This member is the front half of a laser carriage that rolls along a 20 mm square beam; its rear face lies 11.5 mm from the beam's centreline. From that centreline, at the carriage's middle, two M5 wheel axles pass at ±25, +20 mm. A third, at 0, -20 mm, stands on an eccentric with a 7.12 mm collar that enters from behind. A 16 mm drive pulley turns behind it at +65 mm. The laser head, 0.3 kg and 65 mm wide, slides up and down on its front face; the top edge of its plate comes up to -25 mm, and what stands higher keeps 3 mm off the face. The axles' screw heads, 9.5 mm across and 2.75 mm high, lie on this face too. Two M5 screws at ±26, -79 mm clamp the head, and two 4 mm pins at -74 and -83.5 mm on the middle line guide it; the pins stand out 2.8 mm. The user must see the scale on the beam's top and read the carriage's place. M3 screw heads on the beam's front stop the travel, with up to 44 N. 20,000 a year.

The head slides on this face, so it must be flat and free of screw heads where the head runs. The lowest axle head ends at -24.75 mm, 0.25 mm clear of the head's plate at its highest. The eccentric can lower this axle by 0.6 mm; set lower than -20.25 mm, it would stop the head short. I stamp it from 3 mm 5052. Below the beam it is 65 mm wide, as wide as the head, and reaches 88 mm down to hold the clamp screws and pins. It widens to about 80 mm at the upper axles.

Piercing alone isn't accurate enough for the holes that locate something. The upper axle holes (5.1 mm), the eccentric's hole (7.2 mm) and the pin holes (3.97 mm, a press fit) are reamed. A 0.3 mm chamfer behind leads the collar in.

A window above the beam shows the scale, and a point left standing in its lower edge reads it. Rings of 2.4 mm slots in front of the pulley let it be seen but keep fingers out from the front. At the sides and from above the pulley and its belt stay open, so hands must keep clear while the power is on. Two long slots, 6.5 x 82 mm, take 8 g out of the moving mass.

CAD program (CadQuery, mm):

```python
"""Front plate, drawn about the beam's centreline with y up; z = 0 is its rear face.

XBEAM_Z, THUMB_Z and PIN_ZS are heights above the table.
"""

from math import cos, degrees, radians, sin
import cadquery as cq

PLATE_T = 3
M5_HOLE = 5.5
WHEEL_ROW = 20
WHEEL_SPAN = 25
AXLE_BORE = 5.1
ECCENTRIC_HOLE = 7.2
LEAD_IN = 0.3
XBEAM_Z = 176
X_MOTOR_UP = 65
CROWN = [(27.5, 38, 8), (27.5, 92, 4)]
FRONT_HALF = [(32.5, -88, 4), (32.5, 2, 20), (44, 20, 15), *CROWN]
CROWN_HOLE, CROWN_AT = 3, (23, 87)
GRILLE_RADII, GRILLE_SLOT, GRILLE_SPOKE = (4.8, 10.2, 15.6, 21), 2.4, 3
FRONT_WINDOW = [(0, 17, 0.8), (2.6, 8, 1.2), (6, 8, 1.2), (6, 32, 5.9), (-6, 32, 5.9), (-6, 8, 1.2), (-2.6, 8, 1.2)]  # with the scale's pointer
LONG_SLOT, LONG_SLOT_AT = (6.5, 82), (13, -30)
THUMB_X, THUMB_Z = 26, 97
PIN_D = 4
PIN_ZS = (92.5, 102)
PIN_HOLE = PIN_D - 0.03  # press fit
PANEL_T = 2.5
SHIELD_X = 17.5
TAB_L = 6
TAB_ZS = (6, 19)
TAB_PLAY = 0.4


def rounded(corners):
    """A plate-thick polygon of corners (x, y, radius)."""
    body = cq.Workplane("XY").polyline([corner[:2] for corner in corners]).close().extrude(PLATE_T)
    for x, y, radius in corners:
        body = body.edges(cq.selectors.NearestToPointSelector((x, y, PLATE_T / 2))).fillet(radius)
    return body


def both_sides(half):
    return half + [(-x, y, r) for x, y, r in reversed(half)]


def carriage_outline(half, lower_hole):
    return (
        rounded(both_sides(half))
        .pushPoints([(side * WHEEL_SPAN, WHEEL_ROW) for side in (-1, 1)])
        .circle(AXLE_BORE / 2)
        .cutBlind(PLATE_T)
        .pushPoints([(0, -WHEEL_ROW)])
        .circle(lower_hole / 2)
        .cutBlind(PLATE_T)
        .pushPoints([(side * CROWN_AT[0], CROWN_AT[1]) for side in (-1, 1)])
        .circle(CROWN_HOLE / 2)
        .cutBlind(PLATE_T)
    )


def arc_slot(radius, span, width):
    """A round-ended slot along an arc of span degrees, centred on +x."""
    c, s = cos(radians(span / 2)), sin(radians(span / 2))
    w = width / 2
    inner, outer = radius - w, radius + w
    tip_x, tip_y = radius * c - w * s, radius * s + w * c
    return (
        cq.Workplane("XY")
        .moveTo(inner * c, -inner * s)
        .threePointArc((inner, 0), (inner * c, inner * s))
        .threePointArc((tip_x, tip_y), (outer * c, outer * s))
        .threePointArc((outer, 0), (outer * c, -outer * s))
        .threePointArc((tip_x, -tip_y), (inner * c, -inner * s))
        .close()
        .extrude(PLATE_T)
    )


def grille():
    """Four rings of slots between four slanted spokes."""
    slots = cq.Workplane("XY")
    for radius in GRILLE_RADII:
        span = 90 - degrees((GRILLE_SPOKE + GRILLE_SLOT) / radius) - 1
        slot = arc_slot(radius, span, GRILLE_SLOT)
        for turn in (0, 90, 180, 270):
            slots = slots.union(slot.rotate((0, 0, 0), (0, 0, 1), turn))
    return slots


def tab_slots(heights=TAB_ZS):
    """A slot on each side at each height; on this plate nothing goes into them."""
    return (
        cq.Workplane("XY")
        .pushPoints([(side * SHIELD_X, z) for side in (-1, 1) for z in heights])
        .rect(PANEL_T + TAB_PLAY, TAB_L + 2 * TAB_PLAY)
        .extrude(PLATE_T)
        .edges("|Z")
        .fillet(0.3)
    )


result = (
    carriage_outline(FRONT_HALF, ECCENTRIC_HOLE)
    .cut(grille().translate((0, X_MOTOR_UP, 0)))
    .cut(rounded(FRONT_WINDOW))
    .cut(tab_slots([FRONT_HALF[0][1] + TAB_ZS[0] + 1]))
    .pushPoints([(side * LONG_SLOT_AT[0], LONG_SLOT_AT[1]) for side in (-1, 1)])
    .slot2D(LONG_SLOT[1], LONG_SLOT[0], 90)
    .cutBlind(PLATE_T)
    .pushPoints([(side * THUMB_X, THUMB_Z - XBEAM_Z) for side in (-1, 1)])
    .circle(M5_HOLE / 2)
    .cutBlind(PLATE_T)
    .pushPoints([(0, z - XBEAM_Z) for z in PIN_ZS])
    .circle(PIN_HOLE / 2)
    .cutBlind(PLATE_T)
    # The chamfer at the mouth of the eccentric's hole
    .faces("<Z")
    .edges(cq.selectors.NearestToPointSelector((0, -WHEEL_ROW, 0)))
    .chamfer(LEAD_IN)
)
```
